A monitor stand has a tilt hinge and a swivel hinge, both clamped to a steady friction. The same pin serves in each.

From the outer face of the first sheet, along the axis:

- 0 to 3 mm: steel sheet with a 9.2 mm square hole, corners rounded.
- 3 to 44 mm: washers, hinge parts and a last sheet, all with 8.2 mm bores.
- 44 to 47.1 mm: three disc springs, 8.2 mm bore, squeezed to 900 N.
- Then a thin M8 locknut, 4 mm high.

Other needs:

- The pin must not turn while the nut is tightened, and nobody can hold its head.
- Side load: 210 N at each end.
- Room: 19 mm across and 8 mm high outside the first sheet; 8 mm beyond the 44 mm face. In the swivel hinge, a peg in the cover ends 3.3 mm above the first sheet, over the middle of the pin's head. It is in place before the nut goes on.
- Indoor use, with small movements every day.
- Two go into each monitor: 100,000 a year.

Since the head cannot be held, the pin locks itself: a 9 mm square under the head sits in the first sheet's square hole. It is 2.8 mm long, so it ends inside the 3 mm sheet and the head, not the square, takes the clamping force.

The head is 16 mm across and 3 mm high, which covers the square's corners and fits the room. In the swivel hinge it can rise only 0.3 mm before it meets the peg, so the square stays in its hole while the nut goes on. The shank is 8 mm, with 0.2 mm of play in the bores. The nut ends at 51.1 mm, so the pin is 51.5 mm long under its head. The last 8 mm are threaded M8, which starts just inside the last sheet. A 0.8 mm chamfer leads the nut on.

Loads are low: 900 N on the thread's 36.6 mm² is 25 MPa, and 210 N on the 50 mm² shank is 4 MPa in shear.

At 100,000 a year the pin is cold-headed from 23MnB4 wire and its thread rolled, with no cutting. It is hardened to 30 HRC and zinc-plated.

The part in CadQuery (millimetres):

```python
"""Hinge pin. z = 0 is the first sheet's outer face, under the head; the shank runs towards -Z."""

import cadquery as cq

PIN_D = 8
PIN_L = 51.5
PIN_TIP = 0.8
PIN_HEAD = (16, 3)
PIN_SQUARE = (9, 2.8)

head = cq.Workplane("XY").circle(PIN_HEAD[0] / 2).extrude(PIN_HEAD[1]).faces(">Z").edges().fillet(1)
square = (
    cq.Workplane("XY")
    .rect(PIN_SQUARE[0], PIN_SQUARE[0])
    .extrude(-PIN_SQUARE[1])
    .edges("|Z")
    .fillet(1.5)
)
shank = cq.Workplane("XY").circle(PIN_D / 2).extrude(-PIN_L).faces("<Z").edges().chamfer(PIN_TIP)

result = head.union(square).union(shank)
```
